Please design the shelf that carries the video transmitter and its mast antenna in a small racing drone, 1,000 a year. Take x forward from the craft's middle, with y = 0 on the centre line.

The transmitter, 28 × 18 × 6 mm and 8 g, hangs below from x = −70 to −42 and gives off about 1 W. Its 1/4-36 SMA jack comes up at x = −64 and takes a nut 8 mm across flats. The antenna weighs 12 g, with its centre of mass 52 mm above the shelf, and must survive a 20 g stop.

The side plates are 42 mm apart and 1.5 mm thick, with slots of 7.3 × 1.7 mm at x = −70 and −36.7. Turning hubs reach forward to x = −77, and the servo's ears begin at x = −30.5.

The antenna decides the strength. At 20 g it pulls with 0.012 × 196 = 2.4 N, which is about 125 N mm at the shelf. I rout the shelf from 1.5 mm phenolic laminate to suit the slots; it also does not screen the radio.

It runs from x = −75.5 to −31, between the hubs and the servo, with two 6 mm tabs a side and a small relief at each tab's root. The jack passes a 6.5 mm hole.

A bare sheet would lie over the transmitter like a lid, so three slots of 16 × 4 mm bare part of its top to the air. Hardly any air passes through them, as the transmitter lies flat against the shelf and covers all but about 1 mm at their edges. The slots lie lengthwise, 8 mm apart, and leave 30 mm of the width. Even if that section took the whole moment, it would see 11 MPa. The middle slot stops 3.4 mm short of the jack's hole.

The model, in FreeCAD:

```python
"""Rear shelf."""

import math

import FreeCAD as App
import Part
from FreeCAD import Vector

PLATE_T = 1.5
INNER_Y = 21  # half the gap between the plates
OUTER_Y = INNER_Y + PLATE_T
CUT_R = 0.8  # least inside corner that the router leaves
SHELF_X = (-75.5, -31)
SHELF_TABS = (-70, -36.7)
SHELF_TAB = 6
ANTENNA_X = -64
SMA_HOLE = 6.5


def line(x1, y1, x2, y2):
    return Part.LineSegment(Vector(x1, y1, 0), Vector(x2, y2, 0)).toShape()


def arc(x1, y1, x2, y2, x3, y3):
    """An arc through three points."""
    return Part.Arc(Vector(x1, y1, 0), Vector(x2, y2, 0), Vector(x3, y3, 0)).toShape()


def corner(x, y, r, dx, dy):
    """A quarter circle about (x, y), on the side that the signs dx and dy give."""
    d = r * math.sqrt(0.5)
    return arc(x + dx * r, y, x + dx * d, y + dy * d, x, y + dy * r)


def deck_side(ends, tabs, tab, side):
    """The edges of one long side, from the low end to the high end in x."""
    tab_r = 0.4  # the rounded corners lead the tab in
    root = side * INNER_Y
    relief = side * (INNER_Y - CUT_R)
    tip = side * OUTER_Y
    shoulder = side * (OUTER_Y - tab_r)
    start = ends[0] + CUT_R
    edges = [corner(start, relief, CUT_R, -1, side)]
    for x in tabs:
        left, right = x - tab / 2, x + tab / 2
        edges += [
            line(start, root, left - 2 * CUT_R, root),
            arc(left - 2 * CUT_R, root, left - CUT_R, relief, left, root),
            line(left, root, left, shoulder),
            corner(left + tab_r, shoulder, tab_r, -1, side),
            line(left + tab_r, tip, right - tab_r, tip),
            corner(right - tab_r, shoulder, tab_r, 1, side),
            line(right, shoulder, right, root),
            arc(right, root, right + CUT_R, relief, right + 2 * CUT_R, root),
        ]
        start = right + 2 * CUT_R
    edges.append(line(start, root, ends[1] - CUT_R, root))
    edges.append(corner(ends[1] - CUT_R, relief, CUT_R, 1, side))
    return edges


def deck_outline(ends, tabs, tab):
    """A plate that spans the body, with tabs on both sides and a relief at each tab's root."""
    end_y = INNER_Y - CUT_R
    edges = [line(ends[0], -end_y, ends[0], end_y)]
    edges += deck_side(ends, tabs, tab, 1)
    edges.append(line(ends[1], end_y, ends[1], -end_y))
    edges += reversed(deck_side(ends, tabs, tab, -1))
    return Part.Face(Part.Wire(edges))


def slot(x, y, length, width):
    """The face of a slot along x, centred on (x, y)."""
    r = width / 2
    a, b = x - length / 2 + r, x + length / 2 - r
    return Part.Face(Part.Wire([
        line(a, y - r, b, y - r),
        arc(b, y - r, b + r, y, b, y + r),
        line(b, y + r, a, y + r),
        arc(a, y + r, a - r, y, a, y - r),
    ]))


outline = deck_outline(SHELF_X, SHELF_TABS, SHELF_TAB)
shelf = outline.extrude(Vector(0, 0, PLATE_T))
shelf = shelf.cut(Part.makeCylinder(SMA_HOLE / 2, PLATE_T, Vector(ANTENNA_X, 0, 0)))
for y in (-8, 0, 8):
    vent = slot(sum(SHELF_TABS) / 2 + 4, y, 16, 4)  # air for the transmitter
    shelf = shelf.cut(vent.extrude(Vector(0, 0, PLATE_T)))

result = shelf
Part.show(result)
```
